- Works in a 9 mm bore, between a spring and two gripping jaws of a hand riveter.
- It keeps the jaws pressed forward. When they are forced back, it also has to help part them.
- Datum: the bore's axis.
- Jaws: two halves that meet on a plane through the axis. Their back ends are flat and slope 30° off square, forming a V toward this part; each reaches 3.45 mm from the axis when shut and 4.4 when open.
- Spring: 8.2 mm outside, 6.4 inside, pressing with 21 N, or 26 N when the jaws are open.
- It travels 4 mm in the bore, greased, and must not tilt and jam.
- Spent mandrels up to 2.95 mm thick pass backward through it under their own weight, and must not catch as they enter.
- 100,000 a year, at the lowest cost.

The V between the jaws calls for a wedge. I give this piece two flat faces at 30°, falling 2.2 mm from a ridge 0.6 mm wide, so the spring's push also spreads the jaws. A plain cone would touch the flat slopes only along a line.

It is 8.8 mm across in the 9 mm bore and 12 mm long. With 0.2 mm of play it can tilt by about 1° at most; at a third of that length it would be nearly 3°.

The passage is 3.6 mm wide, 0.65 more than the thickest mandrel. At the jaw end it starts at 4.3 mm and narrows over a short funnel, so a stub that arrives off centre is led in. The back is square and flat for the spring.

All surfaces run along one direction, so it is pressed from powder round a stepped core rod, then sintered, hardened and tumbled. No cutting is needed.

The model, in CadQuery:

```python
"""Jaw pusher. The ridge of its two-faced wedge at z = 0."""

from math import radians, tan
import cadquery as cq

SPREADER = 30
PASSAGE, PASSAGE_MOUTH, PUSHER_D, PUSHER_LENGTH, PUSHER_LAND = 3.6, (4.3, 1.2, 2.5), 8.8, 12, 0.3
SLOPE = tan(radians(SPREADER))


def turned(profile):
    return cq.Workplane("XZ").polyline(profile).close().revolve(360, (0, 0), (0, 1))


def make_passage():
    """The way through the pusher for the mandrel, with a funnel at its mouth."""
    mouth, start, end = PASSAGE_MOUTH
    return turned([(0, -10), (mouth / 2, -10), (mouth / 2, start), (PASSAGE / 2, end), (PASSAGE / 2, PUSHER_LENGTH + 10), (0, PUSHER_LENGTH + 10)])


r = PUSHER_D / 2
heel = (r - 2 * PUSHER_LAND) * SLOPE
flank = (
    cq.Workplane("XZ")
    .polyline([(PUSHER_LAND, 0), (r + 1, 0), (r + 1, heel), (r - PUSHER_LAND, heel)])
    .close()
    .extrude(r + 1, both=True)
)
pusher = (
    cq.Workplane("XY")
    .circle(r)
    .extrude(PUSHER_LENGTH)
    .cut(flank)
    .cut(flank.mirror("YZ"))
    .cut(make_passage())
)

result = pusher
```
